The rear idler of a tracked machine turns on a fixed axle that slides to tension the track. The hull wall holding the axle's inner end is only 4 mm thick and needs reinforcing. Datum: the middle of the wall's slot, on its outer face.

- The slot is 20.5 mm wide and 52.5 mm long, along the track. The 20 mm axle moves 16 mm each way.
- A 28 mm spacer tube on the axle is clamped against this piece anywhere in that travel.
- A tensioning lug stands on it. Its foot is 26 mm high and reaches from 44.5 to 54.5 mm ahead of the datum.
- The wall ends 52 mm below and 79 mm behind the datum. The track's edge runs 22 mm outside the wall.
- Load: 2.7 kN on the axle, 97 mm out. The far end is held 162 mm out.
- Mud and water. 600 a year.

With both ends clamped, the axle puts 2.7 kN × 97 × 65² / 162² = 42 N m into the wall. Across the 28 mm tube alone that is a couple of 1.5 kN on thin sheet. A plate 90 mm high, welded to the wall all round, spreads it to about 470 N.

The piece is 6 mm S235, laser-cut flat, which welds readily to the hull. Its outline is a slot shape 122 × 90 mm, so the same margin of about 35 mm surrounds the axle's slot at every point of the travel. The inner slot repeats the wall's 20.5 × 52.5 mm.

The front end reaches 61 mm ahead of the datum. At 54.5 mm it is still 47 mm high, so the lug's 26 mm foot stands fully on it with room for its weld. The lower edge stays 7 mm above the wall's edge, which leaves room for the weld there too.

The part in CadQuery (millimetres):

```python
"""Idler doubler."""

import cadquery as cq

LUG_T = 6
TAKE_UP = 16  # travel of the rear idler each way
SLEEVE_BORE = 20.5
DOUBLER_D = 90


def doubler(d, hole, travel):
    return (
        cq.Workplane("XY")
        .slot2D(travel + d, d)
        .slot2D(travel + hole, hole)
        .extrude(LUG_T)
    )


result = doubler(DOUBLER_D, SLEEVE_BORE, 2 * TAKE_UP)
```
